A blue light along the front edge of a serving tray tells restaurant guests which dish is theirs; this part spreads that light and closes the edge. The tray's top is a plastic moulding with a notch in its front rim, 348 mm wide at the upper end and slightly wider below. The notch's flat ceiling lies 10 mm above the tray's underside. The front is bowed in plan with a radius of 1,400 mm. A strip of side-emitting LEDs, 2 mm thick, is stuck to the same ceiling, 13 mm behind the front face. A metal sheet, 2 mm thick, closes the tray from below, level with its underside, and begins 4 mm behind that face. Plates and hands knock against the edge, and it is wiped daily. 6,000 are needed a year.

It has to pass light, hide the single LEDs and take knocks, so I mould it in opal polycarbonate.

The section is an angle. The front wall is 2 mm thick and 11 high; it continues the tray's face and ends 1 mm below the underside, so it hides the edge of the metal sheet. The flange above is 1.5 mm thick and reaches 12 mm back. It is taped to the notch's ceiling, which needs no screws in a lit face, and it ends 1 mm in front of the LEDs, which shine into its edge and against the wall.

Front and flange follow the tray's bow. The ends lean inward toward the top and stay 1 to 3 mm clear of the notch, so the piece drops in from below without forcing. The open angle leaves a two-part mould without slides.

CAD program (FreeCAD, mm):

```python
"""Diffuser. The opal front edge of a tray: an angle, taped under the top by its flange.

Drawn in its place on the tray: the origin is the middle of the tray's underside, z points up, and the front looks toward -y.
"""

from math import radians, tan
import FreeCAD as App
import Part
from FreeCAD import Vector

WALL = 3
DRAFT = tan(radians(1))
TRAY_L, TRAY_BOW = 495, 1400
TRAY_FLOOR = 13
LIGHT_HALF = 174
TRAY_UNDER = TRAY_FLOOR - WALL
HUB_Y = TRAY_BOW - TRAY_L / 2  # the centre of the front's bow


def tray_body(top, inset=0, low=0):
    """The round body whose front is the tray's bowed, drafted front."""
    return Part.makeCone(
        TRAY_BOW - inset - 3 * DRAFT * low,
        TRAY_BOW - inset - 3 * DRAFT * top,
        top - low,
        Vector(0, HUB_Y, low),
    )


diffuser = tray_body(TRAY_UNDER, 0, -1)
diffuser = diffuser.cut(tray_body(TRAY_UNDER - 1.5, 2, -2))
diffuser = diffuser.cut(Part.makeCylinder(TRAY_BOW - 12, 12, Vector(0, HUB_Y, 0)))

points = [
    (LIGHT_HALF - 3, TRAY_UNDER + 1),
    (-(LIGHT_HALF - 3), TRAY_UNDER + 1),
    (-LIGHT_HALF, -2),
    (LIGHT_HALF, -2),
]
outline = Part.makePolygon([Vector(x, -260, z) for x, z in points + points[:1]])
diffuser = diffuser.common(Part.Face(outline).extrude(Vector(0, 45, 0)))

result = diffuser.removeSplitter()
Part.show(result)
```
